Under the rear edge of a robot's deck, something has to hold the main switch, charging socket and pilot lamp so that they can be wired on the bench and taken out together. Two M3 bushes hang 10 mm down from the deck's underside, 28.5 mm either side of the centre line and 28.5 mm in from the rear edge.

The snap-in rocker needs an opening of 27.3 x 12.3 mm in a 3 mm wall, and its tip stands 6.7 mm proud. The socket has an M12 thread with two flats 11 mm apart and a 14 mm nut; the lamp has an M8 thread and a 10 mm nut. Nothing may reach the deck's edge, where table legs strike. Motor ends leave 73 mm of width, and there are 49 mm below the deck. A thumb may push the switch with 50 N. It's used dry; 300 a year.

A flat face with two ears bent forward onto the bushes does the job in one piece, laser-cut and bent from 3.04 mm 5052-H32, which suits the rocker's snaps. Its face stands 10 mm inside the deck's edge, so the rocker's tip stays 3.3 mm inside.

The face is 70 mm wide and ends 46 mm below the deck. The tall rocker takes one side, with socket and lamp one above the other on the other side. The socket's hole has two flats, 11.3 mm apart, so that it can't turn when its nut is tightened.

Each ear is 13 mm wide, with a 3.5 mm relief beside its bend so that the middle of the face can run on up to 1 mm from the deck. A 50 N push on the rocker's lower end acts about 25 mm below the ears: 1,260 / (2 × 13 × 3.04² / 6) = 31 MPa. The 3.8 mm holes leave play for the bends' spread.

The model, in build123d:

```python
"""Switch panel. z = 0 is the outer face; the two ears that lie on the bushes point to +z."""

from build123d import *

AXLE_Y = 118.5  # half the wheelbase
PLATE = 3.04  # stock sheet
DECK_L = 294
DECK_TOP = 94
DECK_UNDER = DECK_TOP - PLATE
BUSH_L = 10
RIB_BEND_R = 3.8
FLANGE_CORNER = 3
PANEL_W, PANEL_H, PANEL_CORNER, PANEL_RECESS, PANEL_GAP = 70, 46, 4, 10, 1  # the height and the gap count from the deck
PANEL_OUT = DECK_L / 2 - PANEL_RECESS
PANEL_EAR_W, PANEL_EAR_L, PANEL_RELIEF, PANEL_HOLE = 13, 25, 3.5, 3.8
PANEL_SCREW_X, PANEL_SCREW_Y = (PANEL_W - PANEL_EAR_W) / 2, AXLE_Y  # a straight key passes between the motors' wires
PANEL_BEND = BUSH_L + PLATE + RIB_BEND_R  # from the deck down to where the ears' bends begin
PANEL_THREAD = 12
PANEL_PLAY = 0.3
SWITCH_L = 27
SWITCH_W = 12
SWITCH_X = 9
SWITCH_Z = 63
JACK_FLATS = 11
JACK_X = -9
JACK_Z = 69
LAMP_THREAD = 8
LAMP_X = JACK_X
LAMP_Z = 53


def panel_web():
    """The panel's face, without its ears; y = 0 is the deck's underside."""
    jack_y, relief_x = JACK_Z - DECK_UNDER, PANEL_W / 2 - PANEL_EAR_W - PANEL_RELIEF / 2
    with BuildSketch() as web:
        with Locations((0, -PANEL_H)):
            Rectangle(PANEL_W, PANEL_H - PANEL_BEND, align=(Align.CENTER, Align.MIN))
            Rectangle(2 * relief_x - PANEL_RELIEF, PANEL_H - PANEL_GAP, align=(Align.CENTER, Align.MIN))
        fillet(web.vertices().group_by(Axis.Y)[0] + web.vertices().group_by(Axis.Y)[-1], PANEL_CORNER)
        with Locations((-relief_x, -PANEL_BEND), (relief_x, -PANEL_BEND)):
            SlotCenterToCenter(PLATE, PANEL_RELIEF, rotation=90, mode=Mode.SUBTRACT)
        with Locations((SWITCH_X, SWITCH_Z - DECK_UNDER)):
            Rectangle(SWITCH_W + PANEL_PLAY, SWITCH_L + PANEL_PLAY, mode=Mode.SUBTRACT)
        with Locations((JACK_X, jack_y)):
            Circle((PANEL_THREAD + PANEL_PLAY) / 2, mode=Mode.SUBTRACT)
        with Locations(*[(JACK_X, jack_y + way * (JACK_FLATS + PANEL_PLAY + 2) / 2) for way in (1, -1)]):  # two flats keep the socket from turning
            Rectangle(PANEL_THREAD, 2)
        with Locations((LAMP_X, LAMP_Z - DECK_UNDER)):
            Circle((LAMP_THREAD + PANEL_PLAY) / 2, mode=Mode.SUBTRACT)
    return web.sketch


top, under = -BUSH_L, -BUSH_L - PLATE
with BuildPart() as panel:
    with BuildSketch(Plane.YZ.offset(PANEL_SCREW_X)) as section:
        Polygon((-PANEL_H, 0), (top, 0), (top, PANEL_EAR_L), (under, PANEL_EAR_L), (under, PLATE), (-PANEL_H, PLATE), align=None)
        fillet(section.vertices().sort_by_distance((top, 0))[0], RIB_BEND_R + PLATE)
        fillet(section.vertices().sort_by_distance((under, PLATE))[0], RIB_BEND_R)
        Rectangle(2 * PANEL_BEND, 2 * PANEL_EAR_L, mode=Mode.INTERSECT)
    extrude(amount=PANEL_EAR_W / 2, both=True)
    fillet(panel.edges().filter_by(Axis.Y).group_by(Axis.Z)[-1], FLANGE_CORNER)
    with BuildSketch(Plane.XZ):
        with Locations((PANEL_SCREW_X, PANEL_OUT - PANEL_SCREW_Y)):
            Circle(PANEL_HOLE / 2)
    extrude(amount=-under, mode=Mode.SUBTRACT)
    mirror(about=Plane.YZ)
    with BuildSketch():
        add(panel_web())
    extrude(amount=PLATE)

result = panel.part
```
